- This piece keeps the two power terminals of a drone apart: flat brass stars, one above the other, at 22.2 V and up to 135 A.
- Datum: the stars' common axis and the upper star's underside.
- The lower star's top lies 3.5 mm below; that star is 3 mm thick. Both hubs are 32 mm across.
- Two insulating pillars of 6 mm pass through everything, 8.5 mm to either side of the axis. The stack is pressed together along them.
- The upper star's main lead, AWG8 with silicone cover, comes up from below, 7 mm off the axis at right angles to the pillars. It passes a 10 mm hole in the lower star, which has the opposite pole.
- The lower star's own main lead also comes from below, 7 mm off the axis on the other side. It is soldered through a 4.5 mm hole, and the joint can stand up into the gap.
- Cable lugs on the stars' arms need the space beyond 18 mm radius.
- Warm in use, with vibration. 3,000 a year.

Two things can short the stars: the gap between the hubs, and the lead that crosses the lower star. One moulding guards both. Glass-filled PA6 in a V0 grade stays stiff under the clamped stack and does not feed a flame.

A 1.5 mm web lies under the upper star. Its rim reaches down the full 3.5 mm and sets the gap, which leaves 2 mm under the web for the lower star's solder joint. At 33 mm across, and 32.8 mm at its foot, it stands 0.5 mm proud of the upper hub and 0.4 mm of the lower, so a stray strand can't easily bridge their edges.

A collar of 9.8 mm drops through the lower star's 10 mm hole and ends 1 mm beyond it. The lead is thus sleeved over the whole thickness of the other pole. Its bore is 7 mm at the tip and widens slightly toward the web, which also frees the core pin. Two 6.2 mm holes drop over the pillars and stop the piece from turning.

CAD program (build123d, mm):

```python
"""Terminal spacer."""

import math
from functools import cache
from build123d import *

STAR_T = 3
STAR_HUB = 16
STAR_GAP = 3.5
PILLARS = [(0, 8.5), (0, -8.5)]
PILLAR_D = 6
LEAD_X = 7
LEAD_WAY = 10
COLLAR_BORE = 7
HOOD_WALL = 1.5
CUT = Mode.SUBTRACT


def tan(angle):
    return math.tan(math.radians(angle))


def outline(*corners):
    """A sketch through corners (x, y) or (x, y, radius)."""
    clockwise = sum(a[0] * b[1] - b[0] * a[1] for a, b in zip(corners, corners[1:] + corners[:1])) < 0
    with BuildSketch() as sketch:
        Polygon(*(c[:2] for c in (reversed(corners) if clockwise else corners)), align=None)
        for x, y, radius in (c for c in corners if len(c) == 3):
            fillet(sketch.vertices().sort_by_distance((x, y, 0))[0], radius)
    return sketch.sketch


def turned(*corners, mode=Mode.ADD, plane=Plane.XY):
    """Revolves a section of (radius, height) about the plane's normal."""
    revolve(plane.location * (Plane.XZ * outline(*corners)), Axis(plane.origin, plane.z_dir), mode=mode)


def pins(d, spots, start, end, plane=Plane.XY, draft=0, mode=Mode.ADD):
    """Round bosses, d across at the start."""
    with BuildPart(mode=Mode.PRIVATE) as pin:
        turned((0, start), (d / 2, start), (d / 2 - abs(end - start) * tan(draft), end), (0, end))
    add([plane * Pos(x, y) * pin.solid() for x, y in spots], mode=mode)


def holes(d, spots, start, end, plane=Plane.XY, draft=0):
    pins(d, spots, start, end, plane, draft, CUT)


@cache
def make_terminal_spacer():
    """z = 0 is the upper star's underside, and z points down. The rim stands on the lower star, round its solder joint, and the collar sleeves the upper star's lead through it."""
    collar = STAR_GAP + STAR_T + 1
    with BuildPart() as piece:
        turned((0, 0), (STAR_HUB + 0.5, 0), (STAR_HUB + 0.4, STAR_GAP), (STAR_HUB - 1.4, STAR_GAP), (STAR_HUB - 1.5, HOOD_WALL), (0, HOOD_WALL))
        pins(LEAD_WAY - 0.2, [(-LEAD_X, 0)], HOOD_WALL, collar, draft=0.5)
        holes(COLLAR_BORE, [(-LEAD_X, 0)], collar, 0, draft=-0.5)
        holes(PILLAR_D + 0.2, PILLARS, 0, HOOD_WALL)
    return piece.part


result = make_terminal_spacer()
```
